Installers read the wire colours on this label, which also covers the assembly openings in the rear block of a network jack. The block is 17.0 mm wide, with its rear face at x 31 from the plug face and rear corners of 0.3 mm radius; its sides are flat from x 10.3 and from z 9.0 to 17.2, measured up from the outer face of the cap that closes the block from below (the jack's fixed lug reaches 1.5 mm lower). To be covered are a window in each side, x 11.6 to 12.8 and z 11.1 to 14.6, and two sockets in the rear face, 5.7 to 7.2 mm either side of the centre, z 14.2 to 16.6. A 6.5 mm cable hole centred at z 7.65 in the rear face must stay clear. Jacks sit side by side at 18 mm pitch, indoors at -10 to 60 °C, and one million labels are needed a year.

One strip can cover all four openings if it wraps round both rear corners, so I use a single label instead of three. It is adhesive PET film 0.1 mm thick, which makes the jack 17.2 mm wide and leaves 0.8 mm to its neighbour.

The strip is 7.2 mm high, from z 9.6 to 16.8. That keeps it on the flat of the side walls, with 0.2 mm of lap above the rear sockets and 1.5 mm below the side windows. It starts at x 11.1, 0.5 mm ahead of the windows.

A round notch of 3.6 mm radius in the lower edge stays 0.35 mm clear of the cable hole, so a moving cable does not lift the film. A steel-rule die cuts the outline flat, about 57 mm long; the label is stuck to the rear face first and then wiped round the sides.

The part in FreeCAD (millimetres):

```python
"""Label."""

import FreeCAD as App
import Part
from FreeCAD import Vector

LENGTH = 31.0
WIDTH = 17.0
EDGE = 0.3
CABLE_Z = 7.65
LABEL_X, LABEL_Z, LABEL_T, LABEL_NOTCH = 11.1, (9.6, 16.8), 0.1, 3.6


def cable_way(x0, x1, radius):
    way = Part.makeCylinder(radius, x1 - x0)
    way.Placement = App.Placement(Vector(x0, 0, CABLE_Z), App.Rotation(Vector(0, 1, 0), 90))
    return way


def wrap(out):
    box = Part.makeBox(
        LENGTH + out - LABEL_X,
        WIDTH + 2 * out,
        LABEL_Z[1] - LABEL_Z[0],
        Vector(LABEL_X, -WIDTH / 2 - out, LABEL_Z[0]),
    )
    corners = [
        e for e in box.Edges
        if e.BoundBox.XMin > LENGTH + out - 0.01 and e.BoundBox.YLength < 0.01
    ]
    return box.makeFillet(EDGE + out, corners)


label = wrap(LABEL_T).cut(wrap(0))
label = label.cut(cable_way(LENGTH - 1, LENGTH + 1, LABEL_NOTCH))

result = label.removeSplitter()
Part.show(result)
```
